- Cross axle on which a camera platform tilts by hand, between two arms.
- The arms' inner faces are 70 mm apart. Each has a 6.1 mm hole for an M6 screw, with 8 mm of screw left for the axle. The axle also keeps the arms parallel.
- The platform is 69 mm wide and grips the axle with a slit clamp, 14.05 mm in the bore.
- A 6 mm spring pin through the axle, 17 mm to one side of its middle, runs in a window of the platform and ends the tilt at 20° up and 45° down.
- The head weighs 0.6 kg, its far end is 126 mm from the axle, and shocks reach 3 g.
- Rain and dust; the tilt is reset now and then.
- 20 pieces a year.

Shocks turn the head with 0.6 × 3 × 9.81 × 0.126 = 2.2 Nm at most, which a 14 mm bar in 6061 carries without effort. Bright bar of that size already fits the clamp, so only the ends and holes need work.

The length is 70 mm with square ends, because the arms are pulled against them and take their spacing from them. Each end has an M6 thread, 10 mm deep, for the 8 mm of screw.

The pin's hole is 6 mm and goes right through, drilled in a jig 52 mm from one end. The nearer thread's core hole stops 2 mm short of it at full diameter, and 0.5 mm short at the drill's point, so the pin has full metal round it as long as the core hole is drilled no deeper than 13 mm. The spring pin holds itself in this plain hole. Anodising protects the surface.

CAD program (CadQuery, mm):

```python
"""Head axle, along z from one end; its middle is at z = 35."""

import cadquery as cq

TILT_PIN_D = 6
TILT_PIN_X = 17
LINK_X = 35
HEAD_AXLE_D = 14
THREAD_D = 6
THREAD_DEPTH = 10
PITCH = 1
CORE_D = THREAD_D - PITCH
CHAMFER = 0.5

# a blind thread has its core hole three pitches deeper
CORE_DEPTH = THREAD_DEPTH + 3 * PITCH

tilt_pin_bore = (
    cq.Workplane("YZ", origin=(0, 0, LINK_X + TILT_PIN_X))
    .circle(TILT_PIN_D / 2)
    .extrude(HEAD_AXLE_D, both=True)
)

result = (
    cq.Workplane("XY")
    .circle(HEAD_AXLE_D / 2)
    .extrude(2 * LINK_X)
    .faces("<Z or >Z")
    .edges()
    .chamfer(CHAMFER)
    .faces("<Z")
    .workplane()
    .cboreHole(CORE_D, THREAD_D, THREAD_DEPTH, CORE_DEPTH)
    .faces(">Z")
    .workplane()
    .cboreHole(CORE_D, THREAD_D, THREAD_DEPTH, CORE_DEPTH)
    .cut(tilt_pin_bore)
)
```
